To stop a descending robot platform from trapping fingers, a soft pressure-sensitive edge, 14 mm wide and 26 mm high with a self-adhesive foot, hangs under it in a closed eight-sided ring whose outer line runs through (±362, ±138) and (±124, ±338), measured from the platform's centre. The platform's underside is full of 12 mm deep pockets that this line crosses, so the edge needs a continuous surface to stick to, held by M5 screws in the ribs at (±100, ±316) and (±335, ±124). The hard surface over the edge must stay at least 25 mm above the lid, which lies 30 mm below the platform when lowered; the load is only the edge's 0.5 kg and a hand's push, and 120 are needed a year.

The edge wants a flat, unbroken track across the pockets, and there is little height to spend on it. A 2 mm sheet of DC01 keeps 28 mm between sheet and lid, where 25 mm is asked. It also leaves the 26 mm edge 2 mm short of the lid. M5 cap screws won't do, though: their heads are 5 mm high, and the side ones reach over the lid's rim with only 23 mm under them, 2 mm too little. All eight must be button-head screws ISO 7380, whose 2.75 mm heads leave 25.25 mm.

The piece is a flat eight-sided frame, 724 × 676 mm, laser-cut in one and powder-coated. It needs no bend, since the ribs above hold it flat.

The band is 44 mm wide. The outer 14 mm carry the edge. The side screws sit in the middle of the band, 22 mm in, so their 9.5 mm button heads clear the edge by just over 3 mm. The eight holes are 6.5 mm, which leaves play for the threads' positions over such a large ring.

Inner corners are rounded 20 mm, outer ones 6 mm.

CAD program (FreeCAD, mm):

```python
"""Apron. The flat frame that carries the safety edge across the platform's pockets."""

import FreeCAD as App
import Part
from FreeCAD import Vector

SKIN = 2  # thickness of the sheet
APRON_SIDE = (124, 338)
APRON_END = (362, 138)
APRON_FLANGE = 44
APRON_SCREWS = [(i * x, j * y) for x, y in ((100, 316), (335, 124)) for i in (-1, 1) for j in (-1, 1)]
CLEAR = {3: 3.4, 4: 4.5, 5: 5.5, 6: 6.6, 8: 9, 10: 11, 12: 13.5}


def mirrored(points):
    """The points, then their mirror images across the y axis in reverse order."""
    return [*points, *[(-x, y) for x, y in reversed(points) if x]]


def four_ways(points):
    """The outline of which the points, listed from the x axis toward the y axis, are one quarter."""
    half = mirrored(points)
    return half + [(-x, -y) for x, y in half]


def holes(d, points):
    return [Part.makeCylinder(d / 2, SKIN + 2, Vector(x, y, -1)) for x, y in points]


APRON_OUTLINE = four_ways([APRON_END, APRON_SIDE])


def rounded_plate(face, radius):
    """The face extruded to the sheet's thickness, with its upright edges rounded."""
    plate = face.extrude(Vector(0, 0, SKIN))
    upright = [e for e in plate.Edges if abs(e.Length - SKIN) < 1e-4]
    return plate.makeFillet(radius, upright)


def apron_band(width):
    points = [Vector(x, y, 0) for x, y in APRON_OUTLINE]
    outline = Part.Face(Part.makePolygon(points + points[:1]))
    inside = rounded_plate(outline.makeOffset2D(-width), 20)
    return rounded_plate(outline, 6).cut(inside)


apron = apron_band(APRON_FLANGE)
apron = apron.cut(holes(CLEAR[5] + 1, APRON_SCREWS))

result = apron
Part.show(result)
```
